Two rope pulleys lie flat, side by side, on a carrier at the elbow of a lifting arm, above head height. They need a lid that keeps hands and falling dirt off from above, and holds the pulleys' bearings on their axles.

Positions from the middle between the axles:
- Axles at ±44.5 mm, each with an M6 thread in its top, 18.8 mm above the carrier.
- On each axle a bearing's inner ring and a spacer, 16 mm across, end at 19 mm and must be clamped by the lid.
- Pulley rims: 88 mm across.
- The lid turns with the carrier, and slides with it up to 25 mm either way along the line of the axles; nothing stands above it or beside it.
- The rope pulls an axle sideways with up to 2.5 kN, so a tie between the axle tops is welcome.
- 120 a year, indoors.

The lid has to reach over both rims: 44.5 + 44 = 88.5 mm from the middle. A round disc of 178 mm covers them with 0.5 mm to spare, and looks the same at every angle of the carrier. Its edge shifts by up to 25 mm as the carrier slides, but meets nothing at that height.

It is laser-cut from 4 mm S235, with two 6.6 mm holes, 89 mm apart. At that thickness it stays flat while the M6 screws pull it down on the spacers. The axles end 0.2 mm short, so the screws clamp spacer and inner ring and not the axle. Once clamped, the plate also ties the two axle tops together, so the loaded one leans less.

With no bends and no threads it is one cut, a tumble to take off the sharp edges, and powder coat. Both holes are masked for it, 18 mm across on the underside and 12 mm on top: paint under spacers and screw heads would creep, and screws that grip only 4 mm of plate would then work loose.

The part in CadQuery (millimetres):

```python
"""Pulley cover. The origin is the middle of its underside, 19 mm above the carrier; the axles stand along y."""

import cadquery as cq

CLEAR = {3: 3.4, 4: 4.5, 5: 5.5, 6: 6.6, 8: 9, 10: 11, 12: 13.5, 16: 17.5, 20: 22}
ELBOW_PULLEY_SPAN = 89
PULLEY_COVER_D, PULLEY_COVER_T = 178, 4  # covers both pulleys' rims
ELBOW_AXLES = [(0, -ELBOW_PULLEY_SPAN / 2), (0, ELBOW_PULLEY_SPAN / 2)]

cover = (
    cq.Workplane("XY")
    .circle(PULLEY_COVER_D / 2)
    .extrude(PULLEY_COVER_T)
    .faces(">Z")
    .workplane(origin=(0, 0, PULLEY_COVER_T))
    .pushPoints(ELBOW_AXLES)
    .hole(CLEAR[6])
)

result = cover
```
